Two actuators stand side by side on a rotating tool ring, and a junction pod and a chip bin have to stand on top of them. Design the piece between.

Places are given as radius and angle about the ring's axis, with sideways offsets.
- Actuators: flat tops from 182 to 270 mm radius, 44 mm wide, at 92° and 108°. Each is held to the ring by two M6 screws from above, at 194 mm (−15 sideways) and 222 mm (+15).
- Pod with an M12 stud, 11 mm long, at 210 mm and 108°; about 1 kg with its camera.
- Bin on three M6 studs, 10 mm long, along the 92° line: 196 (+12), 222 (−14) and 258 (0). Full, it weighs about 4 kg, centred 71 mm to one side of the studs and 90 mm above the piece.
- Cables run down between the actuators outside 240 mm radius.
- Turns at 6 rpm about a level axis, in every attitude, wet at times. Four a year.

The load is small. The ring's axis is level, so the bin's weight acts along the plate. It twists the bin on its studs with 4 kg × 9.81 × 0.071 m, about 3 N·m, and bends the plate with 4 kg × 9.81 × 0.09 m, about 3.5 N·m. On one pad's section of 44 × 12 mm that is only about 3 MPa. Thread depth settles the thickness instead. A 12 mm plate takes the whole of the 11 mm pod stud and the 10 mm bin studs, so no nuts are needed underneath, where the actuators lie.

The outline is two 88 × 44 mm pads that match the actuators' tops, joined by a web. The web stops at 238 mm radius, which leaves a notch for the cables. Four 6.6 mm holes let the actuators' own screws, made longer, clamp the shelf as well, so it needs no fixings of its own. Joining both tops also ties the two actuators together.

It is milled from 6061-T6 plate in one clamping, with every hole drilled from the same side, and anodised against sea water. No end mill can cut a sharp inner corner, so the notch's two have a radius of 4 mm, which takes a cutter of up to 8 mm. The rounds end at 239.4 mm from the ring's axis, which still keeps clear of the cables outside 240 mm.

The model, in OpenSCAD:

```openscad
// Ring shelf. It lies on both actuators, and carries the junction pod and the chip bin.

$fn = 96;

SHELF_T = 12;
SHELF_NOTCH_R = 238;
SHELF_NOTCH_CORNER = 4;  // an end mill can cut it, and it ends inside the cables' 240
BIN_LEGS = [[196, 12], [222, -14], [258, 0]];
STATION_R = 210;
ROLLER_ANGLE = 92;
PROBE_ANGLE = 108;
SLIDE_RS = [182, 270];
SLIDE_W = 44;
SLIDE_CORNER = 3;
SLIDE_SCREWS = [[194, -15], [222, 15]];
CLEAR_M6 = 6.6;
BIN_FOOT_D = 6;
STATION_D = 12;
eps = 0.01;

// The place at radius r and that angle, moved by side along the tangent.
function polar(r, a, side = 0) =
    [r * cos(a) - side * sin(a), r * sin(a) + side * cos(a)];

SLIDE_HOLES = [for (a = [ROLLER_ANGLE, PROBE_ANGLE], s = SLIDE_SCREWS) polar(s[0], a, s[1])];
BIN_FEET = [for (leg = BIN_LEGS) polar(leg[0], ROLLER_ANGLE, leg[1])];

module rounded_rectangle(length, width, r) {
    offset(r = r)
        square([length - 2 * r, width - 2 * r], center = true);
}

module outline() {
    // round the inner corners of the notch
    offset(r = -SHELF_NOTCH_CORNER)
        offset(delta = SHELF_NOTCH_CORNER)
            union() {
                for (a = [ROLLER_ANGLE, PROBE_ANGLE])
                    translate(polar((SLIDE_RS[0] + SLIDE_RS[1]) / 2, a))
                        rotate(a)
                            rounded_rectangle(SLIDE_RS[1] - SLIDE_RS[0], SLIDE_W, SLIDE_CORNER);
                polygon([
                    polar(SLIDE_RS[0], ROLLER_ANGLE),
                    polar(SHELF_NOTCH_R, ROLLER_ANGLE),
                    polar(SHELF_NOTCH_R, PROBE_ANGLE),
                    polar(SLIDE_RS[0], PROBE_ANGLE)
                ]);
            }
}

module drilled(places, d) {
    for (p = places)
        translate([p[0], p[1], -eps])
            cylinder(d = d, h = SHELF_T + 2 * eps);
}

module shelf() {
    difference() {
        linear_extrude(height = SHELF_T)
            outline();
        drilled(SLIDE_HOLES, CLEAR_M6);
        drilled(BIN_FEET, BIN_FOOT_D);
        drilled([polar(STATION_R, PROBE_ANGLE)], STATION_D);
    }
}

shelf();
```
